A worm gearbox hangs on the shaft of a cooking drum and would turn with it. Design the arm that stops it.

Datum: the shaft's axis, on the gearbox's upper face.

- The face has a spigot of Ø80, 4 high, and four M10 threads on Ø150, at 45° to the line toward the anchor.
- The anchor is a fixed M16 post, parallel to the shaft and 118 away.
- A lock nut of Ø70 on the shaft reaches down to 6 above the face, and a fixed flange of Ø118 to 21 above it.
- On the anchor's side a sheet cover stands 148 from the axis.

Peak torque is 290 N·m, in both directions. The place is warm and greasy. 80 a year.

The anchor takes 290 / 0.118 = 2.5 kN, square to the line between shaft and post. All of it acts in the plane of the gearbox's face, so a flat plate is enough, laser-cut from 10 mm stainless 304.

Its outline is a disc of Ø180 round the bolts and an eye of Ø50 round the post, joined by tangents. If I take only the eye's 50 mm of width at the bolts, 65 from the post, bending is 2,460 × 65 / (10 × 50² / 6) = 38 MPa. The real section there is wider. The eye ends 143 from the axis, 5 short of the cover.

The middle is open at 80.4. That centres the arm on the gearbox's spigot and leaves 5 mm round the lock nut, which dips into the hole. Four 11 mm holes take the M10 bolts, and a 17.5 hole the post.

The model, in CadQuery:

```python
"""Spin arm."""

import math
import cadquery as cq

CLEAR = {5: 5.5, 6: 6.6, 8: 9, 10: 11, 12: 13.5, 16: 17.5}  # ISO 273 medium
ARM_T = 10
CASE_M = 10
DRIVE_PILOT = 80
REDUCER_PCD = 150
STAY_X = -118
STAY_M = 16


def polar(r, angle):
    return r * math.cos(math.radians(angle)), r * math.sin(math.radians(angle))


pcd = REDUCER_PCD
pilot = DRIVE_PILOT
rim = 15

hub, eye, reach = pcd / 2 + rim, rim + 10, abs(STAY_X)
spread = math.degrees(math.acos((hub - eye) / reach))

# where the straight flanks touch the hub and the eye
hub_x, hub_y = polar(hub, 180 - spread)
eye_x, eye_y = polar(eye, 180 - spread)

arm = (
    cq.Workplane("XY")
    .moveTo(hub_x, hub_y)
    .lineTo(STAY_X + eye_x, eye_y)
    .threePointArc((STAY_X - eye, 0), (STAY_X + eye_x, -eye_y))
    .lineTo(hub_x, -hub_y)
    .threePointArc((hub, 0), (hub_x, hub_y))
    .close()
    .extrude(ARM_T)
)
arm = (
    arm.faces(">Z").workplane(origin=(0, 0, ARM_T))
    .hole(pilot + 0.4)  # on the reducer's spigot
    .faces(">Z").workplane(origin=(0, 0, ARM_T))
    .polarArray(pcd / 2, 45, 360, 4)
    .hole(CLEAR[CASE_M])
    .faces(">Z").workplane(origin=(0, 0, ARM_T))
    .pushPoints([(STAY_X, 0)])
    .hole(CLEAR[STAY_M])
)

result = arm
```
